- Fixed hub of a turning lure drive: it holds the gear motor and bears a ring gear at up to 50 rpm.
- Datum: the toy's axis and the gearbox's output face; z is up.
- Gearbox: shaft at (0, 20) with a 7.2 mm collar; a 4 mm pip at (0, 8.8), 1.9 mm high; screw holes at (±8.75, −0.6), for 2.9 mm screws reaching z 6.5. Its strap, 8 mm wide, rises 0.6 mm from y −8.5 to −31.5, and 1.8 mm near y −11.3.
- Tray: ribs under the hub, four 8.8 mm posts at (±16.5, ±14), 2.6 mm screws at (±21.5, 4.5).
- Upper hub: stands on this hub's deck, under the same two screws; two 6.5 mm holes in its floor fit round the bosses for the motor's screws.
- Ring gear: thrust face at z 3, skirt bore 72.6 mm, reaching down to z 0.2.
- Circuit board: underside at z 7.5; a 16 mm button skirt can press it with 60 N. Its screw tips come down to z 1.1 at (±9, −19).
- Two plugs, up to 4.5 × 7.8 mm, pass up near (±21.6, −3.7).
- 30,000 a year.

Gear centre distance matters most here, so one ABS moulding holds both the motor's collar and the ring's journal. The journal is the deck's own edge, 72 mm across, with 0.3 mm radial play. A narrow rail, 1 mm above the 2 mm deck, is the thrust face; it leaves little greased area to drag.

The parting line and pin gates lie at the deck's underside, away from both running faces.

Two bosses do triple work. They take 6.5 mm of the motor's long screws, locate the upper hub, and with their tops at z 7.5 they prop the board under the button's skirt.

Four 9.0 mm holes slide down the tray's posts with 0.1 mm play a side, and so locate and clock the hub without separate pins. The tray's ribs bear it from below. Windows clear the motor's strap and the board's screw tips, and two more, 7 × 8.5 mm, let the plugs through.

The model, in CadQuery:

```python
"""Lower hub. Here z = 0 is the floor under the toy; the gearbox's output face lies at z = 25.5."""

from math import radians, tan
import cadquery as cq

WALL = 2  # outer walls
DRAFT = 1
FINE_DRAFT = 0.6
PLAY = 0.3  # between mouldings that run on each other
LEAD_IN = 0.4
BLEND = 0.5  # at the roots of bosses
CLEAR_D = 2.9
POST_D = 8.6
LIP_Z = 36.3  # 0.3 above the tops of the tray's posts
MODULE = 1
PINION_TEETH, RING_TEETH = 20, 60
PINION_Y = MODULE * (RING_TEETH - PINION_TEETH) / 2
COLLAR_D = 7.2
MOUNT_PITCH, MOUNT_Y, PIP_D, PIP_Y = 17.5, -20.6, 4, -11.2
MOTOR_PILOT_D, MOTOR_BOSS_D = 2.3, 6.2
DECK_Z, DECK_R = 25.5, 36  # the lower hub lies on the gearbox
DECK_TOP = DECK_Z + WALL
RAIL_Z = 28.5
HUB_TOP = LIP_Z - PLAY
STRAP_WINDOW = (13.2, 24.5, -20.2)  # width, length, middle
PLUG_WINDOW, PLUG_WINDOWS = (7, 8.5), [(x, -3.7) for x in (21.6, -21.6)]  # the plugs come up through them, beside the board
POST_X, POST_Y = 16.5, 14
PLATE_SCREWS = [(x, y) for y in (POST_Y, -POST_Y) for x in (POST_X, -POST_X)]
POST_FIT = 0.1
HUB_SCREWS = [(x, 4.5) for x in (21.5, -21.5)]
MOTOR_SCREWS = [(x, PINION_Y + MOUNT_Y) for x in (MOUNT_PITCH / 2, -MOUNT_PITCH / 2)]
BOARD_Z = 33
BOARD_SCREWS = [(x, -19) for x in (9, -9)]
PINION_AT = [(0, PINION_Y)]


def lean(height, draft=DRAFT):
    """How far a drafted face leans over its height."""
    return abs(height) * tan(radians(draft))


POST_HOLE_D = POST_D + 2 * lean(HUB_TOP - DECK_Z, FINE_DRAFT) + 2 * POST_FIT

# The deck's underside, facing down: y runs as in the part, x is reversed (all places are symmetrical in x)
UNDERSIDE = cq.Workplane(cq.Plane(origin=(0, 0, DECK_Z), xDir=(-1, 0, 0), normal=(0, 0, -1)))


def window(places, x_size, y_size, corner=1):
    """Cutters for windows through the deck, without draft."""
    return (
        cq.Workplane("XY", origin=(0, 0, DECK_Z))
        .pushPoints(places)
        .rect(x_size, y_size)
        .extrude(WALL)
        .edges("|Z")
        .fillet(corner)
    )


# The deck's edge is the ring's journal, and its rail the thrust face
hub = (
    cq.Workplane("XZ")
    .polyline([
        (0, DECK_Z), (DECK_R, DECK_Z), (DECK_R, RAIL_Z - LEAD_IN), (DECK_R - LEAD_IN, RAIL_Z),
        (DECK_R - WALL, RAIL_Z), (DECK_R - WALL - 1, DECK_TOP), (0, DECK_TOP),
    ])
    .close()
    .revolve(360, (0, 0, 0), (0, 1, 0))
)

# Bosses take the motor's screws, pilot the upper hub and prop the board under the button's skirt
root_r = MOTOR_BOSS_D / 2
tip_r = root_r - lean(BOARD_Z - DECK_TOP)
boss = (
    cq.Workplane("XZ")
    .moveTo(root_r, DECK_TOP + BLEND)
    .lineTo(tip_r, BOARD_Z)
    .lineTo(0, BOARD_Z)
    .lineTo(0, DECK_TOP)
    .lineTo(root_r + BLEND, DECK_TOP)
    .threePointArc((root_r + BLEND / 3, DECK_TOP + BLEND / 3), (root_r, DECK_TOP + BLEND))
    .close()
    .revolve(360, (0, 0, 0), (0, 1, 0))
)

# Drafted holes for tapping screws, with a lead-in; the diameter holds half way down
pilot_r, pilot_depth = MOTOR_PILOT_D / 2, BOARD_Z - DECK_Z
pilot_lean = lean(pilot_depth, FINE_DRAFT) / 2
pilot = cq.Workplane(
    obj=cq.Solid.makeCone(pilot_r + pilot_lean, pilot_r - pilot_lean, pilot_depth)
).union(
    cq.Workplane(obj=cq.Solid.makeCone(pilot_r + LEAD_IN, pilot_r - LEAD_IN / 2, 1.5 * LEAD_IN))
)

for x, y in MOTOR_SCREWS:
    hub = hub.union(boss.translate((x, y, 0)))
for x, y in MOTOR_SCREWS:
    hub = hub.cut(pilot.translate((x, y, DECK_Z)))

# The gearbox's collar and pip locate it; its strap lies in a window
for places, d in ((PINION_AT, COLLAR_D), ([(0, PINION_Y + PIP_Y)], PIP_D)):
    hub = hub.copyWorkplane(UNDERSIDE).pushPoints(places).cskHole(d + 0.2, d + 0.2 + 2 * 0.3, 90)
hub = hub.cut(window([(0, STRAP_WINDOW[2])], *STRAP_WINDOW[:2]))

# Ways for the plugs, and room for the tips of the board's screws
hub = hub.cut(window(PLUG_WINDOWS, *PLUG_WINDOW))
hub = hub.cut(window([(0, BOARD_SCREWS[0][1])], 2 * BOARD_SCREWS[0][0] + CLEAR_D + 1, CLEAR_D + 1))

# It slides down the tray's four posts, which locate and clock it
hub = (
    hub.copyWorkplane(UNDERSIDE)
    .pushPoints(PLATE_SCREWS)
    .cskHole(POST_HOLE_D, POST_HOLE_D + 2 * LEAD_IN, 90)
)
hub = hub.copyWorkplane(UNDERSIDE).pushPoints(HUB_SCREWS).hole(CLEAR_D)

result = hub
```
